Air cylinders leave us with open ports, and chips or dust in a port will ruin the seals. We need a closure for shipping and storage that the customer takes out with a 5 mm hexagon key and throws away.

The port is G1/8, threaded 7.1 mm deep in a blind hole of 8.5 mm. Round it is a flat 15 mm wide, 15.25 mm from the cylinder's axis. The packed cylinder has to stay inside a 38 mm circle about that axis. There is no air pressure while the plug is in. Each cylinder has two ports, so 40,000 a year.

Polyethylene is cheap, tough and soft enough not to mark the port's thread. At 40,000 a year the plug is injection moulded with its thread already formed.

The shank is 5.5 mm long and stays clear of the port's floor. A 13 mm head closes on the flat. It is domed and 3.2 mm high. The edge of its flat top, 7.5 mm across, reaches 18.8 mm from the axis, just inside the 19 mm allowed.

The key's socket is 5.3 mm across flats at the mouth and narrows slightly with draft, so the core pulls out and a 5 mm key still fits. It runs down through the head into the shank and leaves a 1.8 mm floor. This also cores out the thick middle, which would otherwise sink as it cools. Between socket and thread root the wall is about 1.3 mm at the corners.

The model, in CadQuery:

```python
"""Port plug. A G1/8 shank under a domed head with a key socket; the head bears at z = 0."""

import math

import cadquery as cq

EDGE = 0.3  # edge break
PORT_D = 9.73
PLUG_D, PLUG_RIM, PLUG_TOP_D, PLUG_HEAD = 13, 1.2, 7.5, 3.2
PLUG_SOCKET = 5.3  # takes a 5 key of ISO 2936 to its floor
PLUG_L, PLUG_FLOOR, PLUG_FILLET = 5.5, 1.8, 0.5

socket_depth = PLUG_HEAD + PLUG_L - PLUG_FLOOR
socket_floor = PLUG_SOCKET - 2 * socket_depth * math.tan(math.radians(0.7))
across_corners = 1 / math.cos(math.pi / 6)  # of a hexagon, per unit across flats

socket = (
    cq.Workplane("XY", origin=(0, 0, PLUG_FLOOR - PLUG_L))
    .polygon(6, socket_floor * across_corners)
    .workplane(offset=socket_depth)
    .polygon(6, PLUG_SOCKET * across_corners)
    .loft(ruled=True)
    .edges("not >Z")
    .fillet(PLUG_FILLET)
)

plug = (
    cq.Workplane("XZ")
    .moveTo(0, -PLUG_L)
    .lineTo(PORT_D / 2, -PLUG_L)
    .lineTo(PORT_D / 2, 0)
    .lineTo(PLUG_D / 2, 0)
    .lineTo(PLUG_D / 2, PLUG_RIM)
    .radiusArc((PLUG_TOP_D / 2, PLUG_HEAD), -PLUG_D / 2)
    .lineTo(0, PLUG_HEAD)
    .close()
    .revolve(360, (0, 0, 0), (0, 1, 0))
    .cut(socket)
    .faces(">Z")
    .edges()
    .filter(lambda edge: edge.Length() < PLUG_SOCKET)  # the socket's mouth
    .chamfer(EDGE)
)

result = plug
```
